Two of these red legs carry a 60 g desk robot. Each has a foot that the owner turns to make the robot look mid-step.

Datum: the table, under the vertical hip axis.

- The body's flat underside is 31 mm up. Its socket there is 12 mm across and 9.5 deep, with a flat floor and an entry flared by 0.5. Prints vary by about 0.1 mm on diameter.
- The second leg, the same shape, stands 25.4 mm to the side. Both feet must turn out to 20 degrees.
- The foot may reach 43 mm ahead of the axis, and 22 behind it, where the body's back ends.
- The leg stays in when the robot is lifted by it (0.6 N), yet pulls out by hand.
- A 25 N thumb pushes a toe up or down, 29 mm ahead of the axis.
- 200 a year, without tooling; indoors, up to 35 °C.

The socket is shallow, so I use all of it: the column runs in at its full 11.8 mm and seats on the floor. Two prongs, 8.7 mm long, grip the bore at the sides, and a core 7.2 mm thick at its root takes the bending. I estimate 2.9 N to pull the leg out, to be tested.

The thumb gives 25 × 29 = 725 N·mm. Pushing down is worst: I estimate 14 MPa across the ankle's layers, of the 25 I allow. A 2.5 mm blend rounds the ankle and the cleft between the toes.

Two toes reach 31 mm ahead and a heel 20 behind, all cut flat underneath. Turned out equally, the feet reach about 25 degrees before the heels touch. The spread toes cost something: the feet can't both point straight ahead, as the inner toes meet at about 4 degrees out.

It is PLA, printed toes up, so the layers run along column and prongs.

The model, in FreeCAD:

```python
"""Leg. Origin in the sole under the column; the toes point along -Y."""

import FreeCAD as App
import Part
from FreeCAD import Vector

# Hip peg: its socket's bore, its length; a prong's length and thicknesses
BORE, PEG_L = 12, 9.5  # short, since the body has no room for a deeper socket
PRONG_L, PRONG_ROOT, PRONG_TIP = 8.7, 1.7, 1.2
PLAY = 0.2  # off the peg's diameter
GRIP = 0.15  # each pad is drawn this far into the bore: so far its prong is bent when it sits
PAD_L, PAD_RAMP = 0.6, 2  # the pad's crest, and the ramp behind it
NOSE, NOSE_L = 0.6, 1  # lead-in of the pad, about 30 degrees
LEAD_IN = 0.5  # peg tips and socket entries
ROOT_R = 0.5  # the block that cuts a flat stays this far off the peg's root
PEG_FLAT, FLAT_R = 0.4, 2  # off the top and bottom of a peg as it prints, lying, so that support stands on a flat
SLIT = 0.6  # a limb's peg has its prongs on either side of a stiff core
LEG_D, LEG_H = BORE - PLAY, 31
TOE_Z = 3  # axis of toes and heel above the sole
TOE_SPREAD = 14.5
TOE_FORK_Y = 6  # the toes' axes meet this far behind the column's
TOE_ROWS = ((9, 14.2), (23, 12.9), (37.5, 11.5))  # along the toe from the fork, diameter
HEEL_ROWS = ((20, 10.8), (9, 12.8))  # behind the column, diameter
HEEL_X = 0.3  # each half of the heel lies this far off the middle
TIP_R = 2.6
INSTEP_R = 2.5  # blend round the ankle and between the toes
ORIGIN, UP = Vector(0, 0, 0), Vector(0, 0, 1)

r, end, rise = LEG_D / 2, PEG_L, PLAY / 2 + GRIP
crest = end - NOSE_L - PAD_L


def turned(points, y=0):
    """A solid of revolution about the upright axis through (0, y), from (radius, z) points."""
    corners = [Vector(x, y, z) for x, z in points]
    profile = Part.Face(Part.makePolygon(corners + corners[:1]))
    return profile.revolve(Vector(0, y, 0), UP, 360)


def peg_head():
    """The peg's tip with its lead-in, and its pads toward Y; the column itself is the rest of the peg."""
    # The tip's seam lies where a slit is cut
    tip = turned([(0, crest + 0.4), (r, crest + 0.4), (r, end - LEAD_IN), (r - LEAD_IN, end), (0, end)])
    head = [tip.rotated(ORIGIN, UP, 51)]
    # A pad has the peg's own radius, set off to its side, so that it bears at its middle
    for side in (-1, 1):
        head.append(turned([(0, crest - PAD_RAMP), (r - NOSE, crest - PAD_RAMP), (r, crest), (r, crest + PAD_L),
                            (r - NOSE, end), (0, end)], side * rise))
    return head


def peg_cuts():
    """Flats toward X, and slits that leave a stiff core, which widens to the tip and bears there in the bore, with a prong on either side of it."""
    # The flats run out in a curve toward the root
    flat = Part.makeBox(2 * r, 2 * r, 2 * end, Vector(r - PEG_FLAT, -r, ROOT_R))
    corner = Vector(r - PEG_FLAT, 0, ROOT_R)
    flat = flat.makeFillet(FLAT_R, [e for e in flat.Edges if (e.CenterOfMass - corner).Length < 0.01])

    root, tip = r - PRONG_ROOT, r - PRONG_TIP
    slit_z = end - PRONG_L + SLIT / 2
    a = Vector(-BORE, root - SLIT, slit_z)
    b = Vector(-BORE, root, slit_z)
    c = Vector(-BORE, tip, end)
    d = Vector(-BORE, tip - SLIT, end)
    bottom = Part.Arc(a, Vector(-BORE, root - SLIT / 2, slit_z - SLIT / 2), b)
    outline = Part.Wire([bottom.toShape(), Part.LineSegment(b, c).toShape(), Part.LineSegment(c, d).toShape(),
                         Part.LineSegment(d, a).toShape()])
    slit = Part.Face(outline).extrude(Vector(2 * BORE, 0, 0))
    return [flat, flat.rotated(ORIGIN, UP, 180), slit, slit.rotated(ORIGIN, UP, 180)]


down, fork = Vector(0, 0, -1), Vector(0, TOE_FORK_Y, TOE_Z)
toe = App.Rotation(UP, TOE_SPREAD).multVec(Vector(0, -1, 0))
rows = [(Vector(HEEL_X, y, TOE_Z), Vector(0, -1, 0), d) for y, d in HEEL_ROWS]
rows += [(fork + toe * along, toe, d) for along, d in TOE_ROWS]

# One half of the foot flows from the heel to its toe; the other is its mirror image
sections = []
for centre, axis, diameter in rows:
    section = Part.Wire([Part.Circle(ORIGIN, UP, diameter / 2).toShape()])
    section.Placement = App.Placement(centre, App.Rotation(down, axis.cross(down), axis, "ZXY"))
    sections.append(section)
foot = Part.makeLoft(sections, True, False, False, 8)
foot = foot.makeFillet(TIP_R, [e for f in foot.Faces if isinstance(f.Surface, Part.Plane) for e in f.Edges])
half = foot.common(Part.makeBox(40, 80, 40, Vector(0, -50, 0)))
foot = half.fuse(half.mirror(ORIGIN, Vector(1, 0, 0))).removeSplitter()

# The column runs on into the peg, up to under the crests of the pads
column = Part.makeCylinder(LEG_D / 2, LEG_H + crest + 0.2 - TOE_Z, Vector(0, 0, TOE_Z))
leg = foot.fuse(column)
ankle = [e for f in leg.Faces if isinstance(f.Surface, Part.Cylinder)
         for e in f.Edges if isinstance(e.Curve, Part.BSplineCurve)]
cleft = [e for e in leg.Edges if abs(e.CenterOfMass.x) < 0.01 and e.CenterOfMass.y < -LEG_D / 2
         and all(abs(v.X) < 0.01 for v in e.Vertexes)]
leg = leg.makeFillet(INSTEP_R, ankle + cleft)

hip = App.Placement(Vector(0, 0, LEG_H), App.Rotation(UP, 90)).toMatrix()
leg = leg.multiFuse([s.transformed(hip) for s in peg_head()])
leg = leg.cut([s.transformed(hip) for s in peg_cuts()])

result = leg.removeSplitter()
Part.show(result)
```
